- Body of a knee brace's hydraulic damper; 300 a year.
- Datum: knee axis; u toward the hip, v forward, w outward.
- Main piston: 16 mm, on v = -23, w = 13.5, sweeping u = 79 to 130; up to 300 bar on its hip side.
- Low-pressure accumulator: an 18 mm piston with springs, 82.5 mm deep, parallel to it.
- Valves from the hip end: 6 mm rotor on the motor's axis (v = -5, w = 16.5), 5 mm hand spool (3, 8.7), 8 mm check valve, relief valve with a 4 mm ball. All link the two chambers; check flow only toward the piston.
- A restrictor in the spool's path, set from outside.
- Frame: plate below at w = 3, tie above at w = 24, pulling 3.3 kN at u = 78.5, v = -11.7.
- Room: u = 30.5 to 151, v = -38 to 12. The linkage moves behind v = -12 below u = 67, but at u = 31 it comes forward to v = -10.9.

Plate and tie leave 21 mm of height, so cylinder and accumulator must lie side by side. The 16 mm cylinder in the middle of that height keeps 2.5 mm of wall. At 300 bar that is 113 MPa of hoop stress, which 6061-T6 carries.

The accumulator lies 23 mm in front, with 6 mm of metal between the bores. It starts at u = 31, beside the moving linkage. Rotor and spool bores run in from the hip end and open straight into the accumulator's floor, which saves drillings. Two 3.3 mm cross drillings from the rear face and one 3 mm riser join the rest. The cross drillings' M4 mouths serve for filling and bleeding.

Soft aluminium would wear under sliding parts. The running bores are honed undersize, hard anodised and honed to size within the coat. Cones lead the seals past threads and the circlip's groove. A 6 mm dowel hole in the roof takes the tie's pull, so its screws don't.

The model, in FreeCAD:

```python
"""Hydraulic block."""

import math

import FreeCAD as App
import Part
from FreeCAD import Vector

CHASSIS_T = 3
BRIDGE_T = 3
DOWEL_D = 4
PRESS = -0.02
SLIP = 0.03
CYL_V = -23
CYL_W = 13.5
WEB_V = -11.7  # between cylinder and accumulator
BLOCK_SCREWS, BLOCK_DOWELS = [(72, WEB_V), (94, WEB_V), (143, -27)], [(80, WEB_V), (138, -10.5)]
TIE_SCREWS = [(71.2, WEB_V), (85.8, WEB_V)]
TIE_DOWEL, TIE_DOWEL_D, TIE_DOWEL_L = (78.5, WEB_V), 6, 8  # it takes the tie's 3.3 kN; the screws only hold the tie down
BLOCK_FROM, BLOCK_TO, BLOCK_TOP, BLOCK_BACK, BLOCK_FRONT, BARREL = 68.5, 150, 24, -36, 9.5, 10.5  # barrel: from a bore's axis to the block's side
CYL_D = 16
CYL_END = 130.5
GLAND_D = 18
GLAND_THREAD = 7
CYL_LEAD = [(8.5, 8.6), (8, 9.47)]  # this cone leads the piston's seal in
ACC_V = 0
ACC_D = 18
ACC_FROM = 31
ACC_FLOOR = 113.5
CLIP_EDGE = 2
CLIP_GROOVE = (19, 1.1)
CHECK_AT = (-25.5, 17)
CHECK_D = 8
CHECK_FLOOR = 131.5
CHECK_PORT_D = 6
CHECK_LEADS = [[(4.5, 5.75), (4.25, 6.18)], [(4.25, 12), (4, 12.43)]]  # these cones lead its two O-rings in
RELIEF_AT = (-16.5, 11.5)
RELIEF_D = 5
RELIEF_SEAT = 133
SEAT_D = 1.5
RELIEF_THREAD, RELIEF_PITCH, RELIEF_MOUTH = (7, 8.3), 0.5, (8, 4.5)  # diameter, depth; a turn of the adjuster is 37 bar, and it has two each way
VALVE_AT = (-5, 16.5)
VALVE_D = 6
ROTOR_FLAT = 2.5
STOP_PIN = (1.5, 12)
CHAMBER = (11, 15)
ROTOR_GLAND = (12, 6.4)
NEEDLE_D = 5
NEEDLE_SEAT = 11
NEEDLE_SEAT_D = 2
SPOOL_AT = (3, 8.7)
SPOOL_D = 5
SPOOL_BORE_L = 30
SPOOL_FLOOR = 114.5
SPOOL_DRAIN = 2.8
HIGH_U, HIGH_W, LOW_U, LOW_W, GALLERY_D = 129.5, 9.2, 140, 15, 3.3  # the cross drillings on the cylinder's and the accumulator's side
RISER_D = 3
EXPANDER_D = 4
EXPANDER_L = 4
PORT_THREAD = 6.1
HEAD_SCREWS = [(-7, 6.5), (5.7, 16), (-13.3, 20.8)]
CYLINDER, ACCUMULATOR = (CYL_V, CYL_W), (ACC_V, CYL_W)
ACC_LEADS = [[(CLIP_GROOVE[0] / 2, deep), (ACC_D / 2, deep + 0.87)] for deep in (0, CLIP_EDGE + CLIP_GROOVE[1])]  # they lead the O-ring in, and out of the groove
STOP_PIN_AT, STOP_PIN_U = tuple(c - ROTOR_FLAT - STOP_PIN[0] / 2 for c in VALVE_AT), BLOCK_TO - ROTOR_GLAND[1] - STOP_PIN[1] - 0.1


def corners(points, z):
    """A closed polyline through (x, y, corner radius)."""
    arcs = []
    for before, point, after in zip(points[-1:] + points[:-1], points, points[1:] + points[:1]):
        corner, radius = Vector(point[0], point[1], z), point[2]
        back = (Vector(before[0], before[1], z) - corner).normalize()
        onward = (Vector(after[0], after[1], z) - corner).normalize()
        half = back.getAngle(onward) / 2
        reach = radius / math.tan(half)
        middle = (back + onward).normalize() * (radius / math.sin(half) - radius)
        arcs.append((corner + back * reach, corner + middle, corner + onward * reach))
    edges = []
    for arc, following in zip(arcs, arcs[1:] + arcs[:1]):
        edges.append(Part.Arc(*arc).toShape())
        edges.append(Part.LineSegment(arc[2], following[0]).toShape())
    return Part.Wire(edges)


def hole(piece, at, way, d, deep, sunk=0):
    """Cuts a hole into the piece; sunk is the diameter of its countersink."""
    mouth = Vector(*at)
    piece = piece.cut(Part.makeCylinder(d / 2, deep, mouth, way))
    if sunk:
        piece = piece.cut(Part.makeCone(sunk / 2, d / 2, (sunk - d) / 2, mouth, way))
    return piece


def tapped(piece, at, way, d, deep):
    """A blind thread, drilled three pitches deeper."""
    piece = hole(piece, at, way, d, deep)
    return hole(piece, at, way, d - PITCH[d], deep + 3 * PITCH[d])


PITCH = {2: 0.4, 2.5: 0.45, 3: 0.5, 4: 0.7, 5: 0.8, 6: 1, 8: 1.25}
UP = Vector(0, 0, 1)
DOWN = Vector(0, 0, -1)
HIPWARD = Vector(1, 0, 0)
KNEEWARD = Vector(-1, 0, 0)
INWARD = Vector(0, 1, 0)
LEAD_IN = 0.6
GALLERIES = [  # mouth and depth; the bleed screw and the fill screw shut them
    ((HIGH_U, BLOCK_BACK, HIGH_W), 38),  # through the cylinder's end and under the rotor to the spool
    ((LOW_U, BLOCK_BACK, LOW_W), 38.5)]  # through check valve, relief valve and the hollow rotor's room to the restrictor
RISER_AT, RISER_L = (HIGH_U, VALVE_AT[0], CHASSIS_T), VALVE_AT[1] + VALVE_D / 2 + 0.2 - CHASSIS_T  # from the first to both sides of the rotor
VENT_AT, RESTRICTOR_AT = (BLOCK_FROM + 7.8, CYL_V - BARREL, CYL_W), (LOW_U, SPOOL_AT[0], BLOCK_TOP)


def lead_cone(piece, mouth, way, cone):
    """Cuts the cone between two (radius, depth) of a stepped bore."""
    (r1, start), (r2, end) = cone
    return piece.cut(Part.makeCone(r1, r2, end - start, Vector(*mouth) + way * start, way))


outline = corners([(ACC_FROM, ACC_V - BARREL, 1), (BLOCK_FROM, ACC_V - BARREL, 3.1), (BLOCK_FROM, CYL_V - BARREL, 0.5), (121, CYL_V - BARREL, 4),
                   (124.5, BLOCK_BACK, 1), (BLOCK_TO, BLOCK_BACK, 0.5), (BLOCK_TO, BLOCK_FRONT, 0.5), (120, BLOCK_FRONT, 4), (116, ACC_V + BARREL, 4),
                   (ACC_FROM, ACC_V + BARREL, 1)], CHASSIS_T)
block = Part.Face(outline).extrude(UP * (BLOCK_TOP - CHASSIS_T))

# Cylinder and accumulator, from the knee end
mouth = (BLOCK_FROM, *CYLINDER)
for d, deep in ((CYL_D, CYL_END - BLOCK_FROM), (GLAND_D, GLAND_THREAD), (GLAND_D - 1, CYL_LEAD[0][1])):
    block = hole(block, mouth, HIPWARD, d, deep)
block = lead_cone(block, mouth, HIPWARD, CYL_LEAD)
block = hole(block, VENT_AT, INWARD, 1.5, 4)
block = hole(block, (ACC_FROM, *ACCUMULATOR), HIPWARD, ACC_D, ACC_FLOOR - ACC_FROM)
block = hole(block, (ACC_FROM + CLIP_EDGE, *ACCUMULATOR), HIPWARD, *CLIP_GROOVE)
for cone in ACC_LEADS:
    block = lead_cone(block, (ACC_FROM, *ACCUMULATOR), HIPWARD, cone)

# Valves, from the hip end; the bores of rotor and spool open into the accumulator
check, relief, valve, spool = [(BLOCK_TO, *at) for at in (CHECK_AT, RELIEF_AT, VALVE_AT, SPOOL_AT)]
for d, deep in ((10, 4.2), (CHECK_D, BLOCK_TO - CHECK_FLOOR), (CHECK_PORT_D, BLOCK_TO - CYL_END)):
    block = hole(block, check, KNEEWARD, d, deep)
for cone in CHECK_LEADS:
    block = hole(block, check, KNEEWARD, 2 * cone[0][0], cone[0][1])
    block = lead_cone(block, check, KNEEWARD, cone)
block = hole(block, relief, KNEEWARD, *RELIEF_MOUTH, RELIEF_MOUTH[0] + LEAD_IN)
for d, deep in (RELIEF_THREAD, (RELIEF_THREAD[0] - RELIEF_PITCH, RELIEF_THREAD[1] + 2 * RELIEF_PITCH), (RELIEF_D, BLOCK_TO - RELIEF_SEAT), (SEAT_D, BLOCK_TO - HIGH_U)):
    block = hole(block, relief, KNEEWARD, d, deep)
block = hole(block, valve, KNEEWARD, *ROTOR_GLAND, ROTOR_GLAND[0] + LEAD_IN)
block = hole(block, valve, KNEEWARD, *CHAMBER)
block = hole(block, (BLOCK_TO - CHAMBER[1], *VALVE_AT), KNEEWARD, VALVE_D, BLOCK_TO - CHAMBER[1] - ACC_FLOOR, VALVE_D + LEAD_IN)
block = hole(block, (BLOCK_TO, *STOP_PIN_AT), KNEEWARD, STOP_PIN[0] + 0.05, BLOCK_TO - STOP_PIN_U)
block = hole(block, spool, KNEEWARD, SPOOL_D, SPOOL_BORE_L, SPOOL_D + LEAD_IN)
block = hole(block, spool, KNEEWARD, SPOOL_D - 0.2, BLOCK_TO - SPOOL_FLOOR)
block = hole(block, (ACC_FLOOR, *SPOOL_AT), HIPWARD, SPOOL_DRAIN, SPOOL_FLOOR - ACC_FLOOR)

# Cross drillings and the restrictor
for at, way, d, deep in (*[(at, INWARD, GALLERY_D, deep) for at, deep in GALLERIES], (RISER_AT, UP, RISER_D, RISER_L)):
    drill = Part.makeCylinder(d / 2, deep, Vector(*at), way)
    tip = Part.makeCone(d / 2, 0, 0.3 * d, Vector(*at) + way * deep, way)
    block = block.cut(drill.fuse(tip))
for at, _ in GALLERIES:
    block = hole(block, at, INWARD, 4, PORT_THREAD)
block = hole(block, RISER_AT, UP, EXPANDER_D, EXPANDER_L)
block = hole(block, RESTRICTOR_AT, DOWN, NEEDLE_D, 3.3, NEEDLE_D + LEAD_IN)
for d, deep in ((NEEDLE_D - 0.2, 3.9), (3, 8.7), (2.5, NEEDLE_SEAT), (NEEDLE_SEAT_D, BLOCK_TOP - SPOOL_AT[1])):
    block = hole(block, RESTRICTOR_AT, DOWN, d, deep)

# Fastenings
block = hole(block, (*TIE_DOWEL, BLOCK_TOP), DOWN, TIE_DOWEL_D + PRESS, TIE_DOWEL_L - BRIDGE_T)
block = hole(block, (*TIE_DOWEL, BLOCK_TOP), DOWN, TIE_DOWEL_D - 0.2, TIE_DOWEL_L - BRIDGE_T + 0.6)
for at in TIE_SCREWS:
    block = tapped(block, (*at, BLOCK_TOP), DOWN, 3, 6)
for at in HEAD_SCREWS:
    block = tapped(block, (BLOCK_TO, *at), KNEEWARD, 3, 6.5)
for at in BLOCK_SCREWS:
    block = tapped(block, (*at, CHASSIS_T), UP, 3, 6)
for at in BLOCK_DOWELS:
    block = hole(block, (*at, CHASSIS_T), UP, DOWEL_D + SLIP, 5.5, DOWEL_D + SLIP + LEAD_IN)
    block = hole(block, (*at, CHASSIS_T), UP, DOWEL_D - 0.2, 6.1)

result = block.removeSplitter()
Part.show(result)
```
